Design the valve housing of a pool cleaner. It holds two 32 mm PVC tubes, parallel at 45 mm centres and leaning 45° to the floor. A loose wedge (90 long, 47 wide, 25° included) rocks 17° on its 2.5 mm radius edge and shuts the tubes in turn. That edge, midway between the tube lines, is the datum; the tubes start 11 mm up-line from it.

A cemented base closes the housing 82 mm below the datum, and along a front sloping at 64°. A hoop's clip, 2.8 mm thick, grips a 39 mm round on the upper tube line, from 41 mm up. Its skirt, 52 mm across, hangs below it; a 3.4 mm notch there, on the side away from the lower tube, ends 28 mm up and needs a key to stop the clip turning. A barbed tab, 13 x 4 mm, ends 58 mm down-line and 47 mm under the line. Two 3.5 mm tapping screws fix a cover from the sides, 105 mm down-line and 41 mm above it. Expect sun, chlorine, 1 bar of pulsing vacuum and 150 N on the tubes; 30,000 a year.

The housing must seal, take blows from the wedge and bond to PVC. ASA stands sun and chlorine and takes solvent cement, and the volume suits injection moulding.

The chamber is a V whose flanks lie 21° either side of the tube line. The wedge fills 25° of those 42, which leaves its 17° swing. Tapering ducts break through the flanks as oval ports. The chamber widens by 0.75° a side toward its open bottom, so that one core draws down the tube line; the sockets are cored from above. The side walls are 4.1 mm thick at the notch and thin to about 2.2 mm at the low front corner, a place to watch at 1 bar. The housing's long outer edges are thinner still: their 5 mm rounding, over a square inner edge, leaves about 1.6 mm at the front end of the roof. Round them at 3 mm, which leaves 2.3 mm there, before the mould is cut.

The lower socket is 20 mm deep: 150 N over π x 32 x 20 mm is 0.07 MPa. The upper one runs on to 35.5 mm, because it carries the two ribs that locate the hoop's clip. Scallops beside the tab's slot leave its barbs open to finger and thumb.

CAD program (CadQuery, mm):

```python
"""Main body. Valve chamber, ducts and sockets.

The origin is on the floor, with z up and +x toward the cleaner's nose; the tubes lean toward -x.
The brief's datum is PIVOT, at x = -71.1, z = 107.1.
The hoop collar is the brief's clip, the wing plate is its cover, and the strap ends in its barbed tab.
"""

import math
import cadquery as cq


def sin(degrees):
    return math.sin(math.radians(degrees))


def cos(degrees):
    return math.cos(math.radians(degrees))


def tan(degrees):
    return math.tan(math.radians(degrees))


def polar(radius, angle, about=(0, 0)):
    return about[0] + radius * cos(angle), about[1] + radius * sin(angle)


SIDES = (1, -1)
DRAFT = 1
CORE_DRAFT = 0.6
WALL = 2.8
TUBE_SLOPE, TUBE_ORIGIN = 45, (30, 0, 6)
TUBE_D, TUBE_LENGTH, TUBE_OFFSET = 32, 400, 22.5
TUBE_START = 154
CEMENT_GAP = 0.05
TUBES = cq.Plane(TUBE_ORIGIN, (sin(TUBE_SLOPE), 0, cos(TUBE_SLOPE)), (-cos(TUBE_SLOPE), 0, sin(TUBE_SLOPE)))
TUBES_SIDE = cq.Plane(TUBE_ORIGIN, (sin(TUBE_SLOPE), 0, cos(TUBE_SLOPE)), (0, -1, 0))


def beside_tubes(offset, station):
    """x and z of a place that lies at a station, offset toward the nose from the tubes' middle line."""
    place = TUBES.toWorldCoords((offset, 0, station))
    return place.x, place.z


def tube_place(offset, station=0):
    """The plane across the tubes at a station, with its origin offset toward the nose."""
    return cq.Plane(TUBES.toWorldCoords((offset, 0, station)), TUBES.xDir, TUBES.zDir)


SMALL_PILOT = 2.8
PILOT_LEAD = 0.4
FOOT_TOP = 22
PIVOT_STATION = 143
PIVOT = beside_tubes(0, PIVOT_STATION)
SEAT_ANGLE, SEAT_LENGTH, NOTCH_R = 21, 91, 2.75
UPPER_SEAT, LOWER_SEAT = TUBE_SLOPE - SEAT_ANGLE, TUBE_SLOPE + SEAT_ANGLE
CHAMBER_DRAFT, ROOF_LENGTH, FRONT_SLOPE = 0.75, 10, 64
ROOF_SLOPE = TUBE_SLOPE - CHAMBER_DRAFT
SHOULDER = polar(SEAT_LENGTH, -UPPER_SEAT, polar(NOTCH_R, 90 - UPPER_SEAT, PIVOT))
EAVE = polar(ROOF_LENGTH, -ROOF_SLOPE, SHOULDER)
CHAMBER_HALF = 22.9
BODY_HALF, BODY_EDGE = 27, 5
FLANGE_R, FLANGE_TOP = 59, 25.5
DUCT_END, DUCT_END_R, DUCT_END_BORE_R, DUCT_BORE_R = 56, 14.3, 10.3, 14.8
SOCKET_R, LOWER_SOCKET_TOP, DUCT_BLEND, DUCT_BLEND_LENGTH = 19.5, 174, 4, 55
COLLAR_STATION, COLLAR_PLATE, SOCKET_RIB_R, SOCKET_RIB, COLLAR_PLAY = 184, 2.8, 22.3, 2.6, 0.15
UPPER_SOCKET_TOP = COLLAR_STATION + COLLAR_PLATE + COLLAR_PLAY + SOCKET_RIB
BODY_RIB = 2.6
LADDER_FROM, LADDER_TO, LADDER_OUT, LADDER_RUNGS, LADDER_HALF, LADDER_THICK = 141, 171, 51.5, (143, 153), 7, 3.2
BANDS = [(-32, 90.5, 88), (-28, 70.5, 76), (-22, 50, 66)]  # x and z of the middle, length
BAND_WIDTH, BAND_HEIGHT, BAND_SLOPE, BAND_FLANK = 14, 1.6, 23, 40
SLOT_OFFSET, SLOT_BOTTOM, SLOT_TOP, SLOT_WALL = -47, 85, 107, 2.5
WING_SCREW_AT, WING_BAR_D, WING_BAR_HALF, BAR_WEB = (32, 62), 8, 23.2, 4.4
NOSE_TIP = 109
TAB_WIDTH = 13
TAB_THICK = 4
TAB_PLAY = 0.15
TAB_CATCH = 9.5
WINDOW_FROM = 0.8
FINGER_R, FINGER_AT = 7, (12, 3.6)
STRAP_START = SLOT_BOTTOM + 0.05


def polygon(points, plane="XZ"):
    return cq.Workplane(plane).polyline(points).close()


def turned(points, place):
    """The solid that a profile of (radius, height) points sweeps about the z axis of a place."""
    solid = polygon(points).revolve(360, (0, 0, 0), (0, 1, 0))
    return cq.Workplane(obj=solid.val().moved(cq.Location(place)))


def pin(diameter, start, end, place, draft=CORE_DRAFT):
    """A round with draft: it has the diameter at the height start, and narrows toward end."""
    return turned([(0, start), (diameter / 2, start), (diameter / 2 - abs(end - start) * tan(draft), end), (0, end)], place)


def pilot(diameter, start, end, place):
    """A cored hole for a tapping screw, with a lead-in at the height start."""
    radius, lead = diameter / 2 + 0.05, math.copysign(PILOT_LEAD, end - start)
    return turned([(0, start), (radius + PILOT_LEAD, start), (radius, start + lead), (radius - abs(end - start) * tan(CORE_DRAFT), end), (0, end)], place)


def across(x, z, side=1):
    """The plane at x, z whose z axis points out to one side."""
    return cq.Plane((x, 0, z), (1, 0, 0), (0, side, 0))


def down_to(height, slope, start):
    """Where a line that falls from start at a slope, toward the nose, reaches a height."""
    return polar((start[1] - height) / sin(slope), -slope, start)


def chamber_corners(grow, bottom):
    """The ends of the chamber's straight sides, from the notch over the roof and back."""
    radius = NOTCH_R + grow
    upper_start, lower_start = polar(radius, 90 - UPPER_SEAT, PIVOT), polar(radius, -90 - LOWER_SEAT, PIVOT)
    shoulder = polar(SEAT_LENGTH + grow * tan((ROOF_SLOPE - UPPER_SEAT) / 2), -UPPER_SEAT, upper_start)
    return [upper_start, shoulder, down_to(bottom, ROOF_SLOPE, shoulder), down_to(bottom, LOWER_SEAT, lower_start), lower_start]


def chamber_outline(grow, bottom):
    """The valve chamber from the side: notch, upper seat, roof, lower seat."""
    corners = chamber_corners(grow, bottom)
    return (
        cq.Workplane("XZ")
        .polyline(corners)
        .threePointArc(polar(NOTCH_R + grow, 180 - TUBE_SLOPE, PIVOT), corners[0])
        .close()
    )


MOUTH_REAR = down_to(FOOT_TOP, LOWER_SEAT, polar(NOTCH_R, -90 - LOWER_SEAT, PIVOT))[0]


def chamber_room(bottom):
    """The valve chamber, which widens down the tubes' line."""
    top, low = PIVOT_STATION + 2 * NOTCH_R, -80
    narrow = CHAMBER_HALF
    wide = narrow + (top - low) * tan(CHAMBER_DRAFT)
    flanks = polygon([(-wide, low), (wide, low), (narrow, top), (-narrow, top)], cq.Plane(TUBE_ORIGIN, (0, 1, 0), TUBES.xDir))
    return chamber_outline(0, bottom).extrude(FLANGE_R, both=True).intersect(flanks.extrude(FLANGE_R, both=True))


def tube_line(side):
    return tube_place(side * TUBE_OFFSET)


def duct_room(side):
    """One duct with its tube socket; it runs out through a seat and leaves an oval port there."""
    top = UPPER_SOCKET_TOP if side > 0 else LOWER_SOCKET_TOP
    seat = TUBE_D / 2 + CEMENT_GAP
    mouth = seat + (top - TUBE_START) * tan(CORE_DRAFT)
    return turned([(0, DUCT_END), (DUCT_END_BORE_R, DUCT_END), (DUCT_BORE_R, TUBE_START), (seat, TUBE_START), (mouth, top - 0.6), (mouth + 0.6, top), (0, top)], tube_line(side))


def slot_room():
    """The slot for the strap's tab."""
    thick, width, length = TAB_THICK + 2 * TAB_PLAY, TAB_WIDTH + 2 * TAB_PLAY, SLOT_TOP - SLOT_BOTTOM
    spread = 2 * length * tan(CORE_DRAFT)
    return (
        cq.Workplane(tube_place(SLOT_OFFSET, SLOT_BOTTOM))
        .rect(thick, width)
        .workplane(offset=length)
        .rect(thick + spread, width + spread)
        .loft(ruled=True)
    )


LOWER_TAB = tube_place(SLOT_OFFSET, STRAP_START)


def barb_windows(tip, reach=TAB_WIDTH):
    """The two windows that a tab's barbs snap into, and the finger scallops round them."""
    windows = (
        cq.Workplane(tip)
        .workplane(offset=WINDOW_FROM)
        .box(TAB_THICK - 0.5, 2 * reach, TAB_CATCH + TAB_PLAY - WINDOW_FROM, centered=(True, True, False))
    )
    scallops = (
        cq.Workplane(cq.Plane(tip.origin, tip.yDir, tip.xDir))
        .pushPoints([(side * FINGER_AT[0], FINGER_AT[1]) for side in SIDES])
        .circle(FINGER_R)
        .extrude(TAB_THICK + SLOT_WALL, both=True)
    )
    return windows.union(scallops)


def duct_blend(duct):
    """The upper duct's foot, blended into the sloping face of the chamber."""
    x, z = polar(WALL - 0.5, 90 - UPPER_SEAT, SHOULDER)
    slope = UPPER_SEAT - 1  # it sinks into the face toward the notch, and so runs out
    face = cq.Plane((x, 0, z), (cos(slope), 0, -sin(slope)), (sin(slope), 0, cos(slope)))
    depth = 2 * SOCKET_R + WALL
    foot = turned([(max(radius - 0.1, 0), station) for radius, station in (*duct, (SOCKET_R, TUBE_LENGTH / 2), (0, TUBE_LENGTH / 2))], tube_line(1))
    blend = (
        cq.Workplane(face)
        .workplane(offset=-depth)
        .box(4 * SEAT_LENGTH, SEAT_LENGTH, depth, centered=(True, True, False))
        .union(foot)
        .edges()
        .filter(lambda edge: edge.geomType() == "ELLIPSE")
        .fillet(DUCT_BLEND)
    )
    room = (
        cq.Workplane(face)
        .workplane(offset=-1)
        .pushPoints([(-DUCT_BLEND_LENGTH / 2, 0)])
        .box(DUCT_BLEND_LENGTH, 2 * (BODY_HALF - BODY_EDGE) - 0.5, SOCKET_R, centered=(True, True, False))
    )
    return blend.intersect(room)


def raised_band(x, z, length):
    """One band on the flank at -y, kept clear of the chamber's rounded edges."""
    inset = BODY_EDGE + 0.8 - WALL
    apex = polar((inset - NOTCH_R) / sin(SEAT_ANGLE), -TUBE_SLOPE, PIVOT)
    field = polygon([apex, *chamber_corners(-inset, FLANGE_TOP + 3)[1:4]]).extrude(FLANGE_R, both=True)
    foot = (
        cq.Workplane("XZ", origin=(0, -BODY_HALF, 0))
        .pushPoints([(x, z)])
        .slot2D(length, BAND_WIDTH, -BAND_SLOPE)
        .extrude(-1)
        .intersect(field)
        .faces("<Y")
        .val()
        .outerWire()
    )
    crest = foot.offset2D(-BAND_HEIGHT * tan(BAND_FLANK), "intersection")[0].translate(cq.Vector(0, -BAND_HEIGHT, 0))
    return cq.Workplane(obj=cq.Solid.makeLoft([foot, crest], True))


def rounded(width, height, radius):
    return cq.Sketch().rect(width, height).vertices().fillet(radius)


# Flange and front wall are a second moulding, the body base, so that the chamber's core can draw
chamber = (
    chamber_outline(WALL, FOOT_TOP - 3 * BODY_EDGE)
    .extrude(BODY_HALF, both=True, taper=DRAFT)
    .edges()
    .filter(lambda edge: abs(edge.Center().y) > BODY_HALF - 0.1 and edge.Center().z > FOOT_TOP)
    .fillet(BODY_EDGE)
)
above_eave = polar(2 * WALL, 90 - ROOF_SLOPE, EAVE)
chamber = chamber.cut(
    polygon([above_eave, EAVE, down_to(0, FRONT_SLOPE, EAVE), (NOSE_TIP, 0), (NOSE_TIP, above_eave[1])]).extrude(FLANGE_R, both=True)
)
# Three raised bands on each flank
for x, z, length in BANDS:
    band = raised_band(x, z, length)
    chamber = chamber.union(band).union(band.mirror("XZ"))

# Ducts and sockets; the upper one has two ribs that locate the hoop collar
duct = [(0, DUCT_END), (DUCT_END_R, DUCT_END), (SOCKET_R, LOWER_SOCKET_TOP)]
below, above = COLLAR_STATION - COLLAR_PLAY, UPPER_SOCKET_TOP - SOCKET_RIB
ribs = [(SOCKET_R, below - SOCKET_RIB), (SOCKET_RIB_R, below - SOCKET_RIB + 0.6), (SOCKET_RIB_R, below - 0.1), (SOCKET_R, below), (SOCKET_R, above), (SOCKET_RIB_R, above + 0.1), (SOCKET_RIB_R, UPPER_SOCKET_TOP)]
body = (
    chamber
    .union(turned([*duct, *ribs, (0, UPPER_SOCKET_TOP)], tube_line(1)))
    .union(turned([*duct, (0, LOWER_SOCKET_TOP)], tube_line(-1)))
    .union(duct_blend(duct))
    .cut(cq.Workplane("XY").box(500, 500, FLANGE_TOP, centered=(True, True, False)))
)
# Webs in the middle plane: between the sockets, and under the strap's slot
body = body.union(
    polygon([(-9, PIVOT_STATION + 1), (9, PIVOT_STATION + 1), (9, LOWER_SOCKET_TOP - 2), (-9, LOWER_SOCKET_TOP - 2)], TUBES_SIDE).extrude(BODY_RIB / 2, both=True)
)
slot_floor = SLOT_BOTTOM - SLOT_WALL
body = body.union(
    polygon([beside_tubes(-TUBE_OFFSET, SLOT_TOP - 1), beside_tubes(SLOT_OFFSET, SLOT_TOP - 1), beside_tubes(SLOT_OFFSET, slot_floor + 1), (2 - FLANGE_R, FLANGE_TOP), (MOUTH_REAR, FLANGE_TOP)]).extrude(BODY_RIB / 2, both=True)
)
# Ladder-like lug on the upper socket; its top end keys the hoop collar
ladder = polygon(
    [(TUBE_OFFSET, LADDER_FROM), (LADDER_OUT - 2, LADDER_FROM), (LADDER_OUT, LADDER_RUNGS[1]), (LADDER_OUT, LADDER_TO), (TUBE_OFFSET, LADDER_TO)], TUBES_SIDE
).extrude(LADDER_THICK / 2, both=True)
for station, length in ((sum(LADDER_RUNGS) / 2, 5.5), (LADDER_RUNGS[1] + 6.5, 8)):
    ladder = ladder.cut(
        cq.Workplane(TUBES_SIDE)
        .pushPoints([(TUBE_OFFSET + SOCKET_R + 3, station)])
        .placeSketch(rounded(5, length, 1))
        .extrude(LADDER_THICK, both=True)
    )
body = body.union(ladder)
rung_length = LADDER_OUT + 2 - TUBE_OFFSET
for station in LADDER_RUNGS:
    body = body.union(
        cq.Workplane(TUBES_SIDE)
        .pushPoints([(TUBE_OFFSET + rung_length / 2, station)])
        .rect(rung_length, 2)
        .extrude(LADDER_HALF, both=True, taper=DRAFT)
    )
# Pocket for the strap's tab
body = body.union(
    cq.Workplane(TUBES_SIDE)
    .pushPoints([(SLOT_OFFSET, (slot_floor + SLOT_TOP) / 2)])
    .placeSketch(rounded(TAB_THICK + 2 * SLOT_WALL + 0.4, SLOT_TOP - slot_floor, 1.5))
    .extrude(TAB_WIDTH / 2 + SLOT_WALL, both=True, taper=DRAFT)
)
# The roof runs on as a web to a cross bar for the wing plate's screws
for side in SIDES:
    body = body.union(pin(WING_BAR_D, 0, WING_BAR_HALF, across(*WING_SCREW_AT, side)))
under = polar(0.1, 90 - ROOF_SLOPE, polar(-2, -ROOF_SLOPE, EAVE))
over = polar(WALL - 0.3, 90 - ROOF_SLOPE, polar(2, -ROOF_SLOPE, SHOULDER))
body = body.union(
    polygon([under, polar(BAR_WEB / 2, -100, WING_SCREW_AT), polar(BAR_WEB / 2, 80, WING_SCREW_AT), over]).extrude(BODY_HALF - BODY_EDGE - 1, both=True, taper=DRAFT)
)
# Water ways, slot and holes
body = body.cut(chamber_room(FOOT_TOP)).cut(slot_room()).cut(barb_windows(LOWER_TAB))
for side in SIDES:
    body = body.cut(duct_room(side))
    body = body.cut(pilot(SMALL_PILOT, WING_BAR_HALF, 0, across(*WING_SCREW_AT, side)))

result = body
```
